This part carries a servo motor's optical encoder and keeps it true to the shaft. Measure rearward from the brake case's rear wall.

- Bearing seat: 26.015 mm bore, open at 7 mm in a 32 mm hub. Centre on it. Back a wave washer (25.6/21.4 mm, 40 N) at 4.9 mm.
- Code wheel: 13 mm hub through the middle, 20 mm flange from 14 mm, glass disc 33 mm across from 15.5 to 16.5 mm.
- LED: 3.5 mm across, 4 mm long, at 14 mm radius and 180°, its tip 2 mm before the disc. Its leads bend outward to 18.5 mm radius and run to the board.
- Board: front face at 18.5 mm, 1.6 mm thick, 1.55 mm locating holes at 20.9 mm radius, 30° and 210°.
- Three M2.5 screws at 20.5 mm radius, 0°, 120° and 240°, clamp board and base to the wall.

Stay within 49 mm diameter. About 120 °C. 3,000 a year.

Disc, LED and board must keep their places at about 120 °C, so the base is PPS-GF40, injection moulded and parted at its floor.

A 25.96 mm nose enters the bearing seat and ends at 4.9 mm, where it backs the wave washer. Moulding can't hold it true to the board, so it is milled to size from the two board pegs. These are 1.5 mm across and 2 mm long, and pass right through the board.

The floor is 2 mm thick and 0.5 mm clear of the case's hub, so it can't rock there. Three 6.5 mm columns stand on the case wall and rise to the board, so the screws clamp through straight columns and don't bend the floor. Core pins from both ends form their 2.7 mm holes.

A 44 mm wall round the disc keeps dirt and fingers off it. The 15 mm bore clears the turning hub by 1 mm. The LED is glued in a 3 mm high ring, slotted outward for its leads.

CAD program (CadQuery, mm):

```python
"""Encoder base. Its nose centres it in the rear bearing's seat and backs the wave washer; two pegs locate the board.

The brake case's rear wall lies at z = -170.5, and rearward is -Z; angles count from +X toward +Y.
stock is what the mould leaves round the nose for milling; 0 draws it finished.
"""

import math
import cadquery as cq

SLIP = 0.04  # clearance of a register, off the spigot
REAR_BEARING = (10, 26, 8, 15.1)  # 6000
GLUE = 0.05
REAR_BEARING_FRONT = -166  # it floats 1 either way
BRAKE_CASE_BACK = -170.5
WAVE_BORE = 21.4
WAVE_H = 1.4
WAVE_BACK = REAR_BEARING_FRONT - REAR_BEARING[2] - WAVE_H
ENCODER_PCD = 41
ENCODER_ANGLES = (0, 120, 240)
BASE_D, BASE_WALL, BASE_FLOOR_FRONT, BASE_BACK, BASE_BORE, COLUMN_D = 44, 2, -178, -189, 15, 6.5
BASE_NOSE_D = REAR_BEARING[1] - SLIP
PEG_R = 20.9
PEG_ANGLES = (30, 210)
PEG_D = 1.5
PEG_L = 2
TRACK_R = 14
LED_ANGLE = 180
LED_D = 3.5
LED_LEAD_SPAN = 2
ENCODER_BOARD_HOLE = 2.7


def half_section(points):
    """The outline of a turned piece, from points (diameter, z)."""
    return cq.Workplane("XZ").polyline([(d / 2, z) for d, z in points]).close()


def polar(radius, angle):
    return radius * math.cos(math.radians(angle)), radius * math.sin(math.radians(angle))


def on_circle(diameter, angles):
    return [polar(diameter / 2, a) for a in angles]


def slope(degrees):
    return math.tan(math.radians(degrees))


ENCODER_HOLES = on_circle(ENCODER_PCD, ENCODER_ANGLES)
PEG_HOLES = on_circle(2 * PEG_R, PEG_ANGLES)


def drafted_pins(points, diameter, station, end, draft):
    """Round pins from the station to the end, narrowing by their draft."""
    length = abs(end - station)
    pin = cq.Solid.makeCone(
        diameter / 2, diameter / 2 - length * slope(draft), length,
        cq.Vector(0, 0, 0), cq.Vector(0, 0, end - station))
    return (
        cq.Workplane("XY", origin=(0, 0, station))
        .pushPoints(points)
        .eachpoint(lambda loc: pin.moved(loc))
    )


def cored_holes(holes, diameter, station, *ends):
    """Holes that core pins form: narrowest at the station, and opening by their draft toward each end."""
    pins = cq.Workplane("XY")
    for end in ends:
        pins = pins.add(drafted_pins(holes, diameter, station, end, -0.6))
    return pins


stock = 0

floor_back, lean, nose = BASE_FLOOR_FRONT - BASE_WALL, 2 * slope(1), BASE_NOSE_D + 2 * stock
wall = floor_back - BASE_BACK
base = half_section([
    (WAVE_BORE - 0.2, WAVE_BACK), (WAVE_BORE - 0.4, BASE_FLOOR_FRONT), (BASE_BORE, BASE_FLOOR_FRONT), (BASE_BORE, floor_back),
    (BASE_D - 2 * BASE_WALL - lean * wall, floor_back), (BASE_D - 2 * BASE_WALL, BASE_BACK), (BASE_D - lean * (wall + BASE_WALL), BASE_BACK),
    (BASE_D, BASE_FLOOR_FRONT), (nose, BASE_FLOOR_FRONT), (nose, WAVE_BACK)]).revolve(360, (0, 0, 0), (0, 1, 0))
base = (
    base.edges("%CIRCLE")
    .filter(lambda e: abs(e.Center().z - floor_back) < 1e-3 and e.radius() > BASE_BORE)
    .fillet(0.5)
)
base = base.faces(">Z").edges(cq.selectors.RadiusNthSelector(-1)).chamfer(0.3 + stock)

pegs = cq.Workplane("XY", origin=(0, 0, BASE_BACK)).pushPoints(PEG_HOLES).circle(PEG_D / 2).extrude(-PEG_L)
base = base.union(pegs.faces("<Z").edges().chamfer(0.3))

for end in (BRAKE_CASE_BACK, BASE_BACK):
    base = base.union(drafted_pins(ENCODER_HOLES, COLUMN_D, BASE_FLOOR_FRONT, end, 0.7))

# holder for the LED, open toward its leads
holder = (
    cq.Workplane("XY", origin=(TRACK_R, 0, floor_back))
    .circle(LED_D / 2 + 1.4)
    .circle(LED_D / 2 + GLUE)
    .extrude(-3)
    .moveTo(LED_D / 2, 0)
    .rect(LED_D, LED_LEAD_SPAN + 0.8)
    .cutBlind(-3)
    .rotate((0, 0, 0), (0, 0, 1), LED_ANGLE)
)
base = base.union(holder)

base = base.cut(cored_holes(ENCODER_HOLES, ENCODER_BOARD_HOLE, BASE_FLOOR_FRONT, BRAKE_CASE_BACK, BASE_BACK))

result = base
```
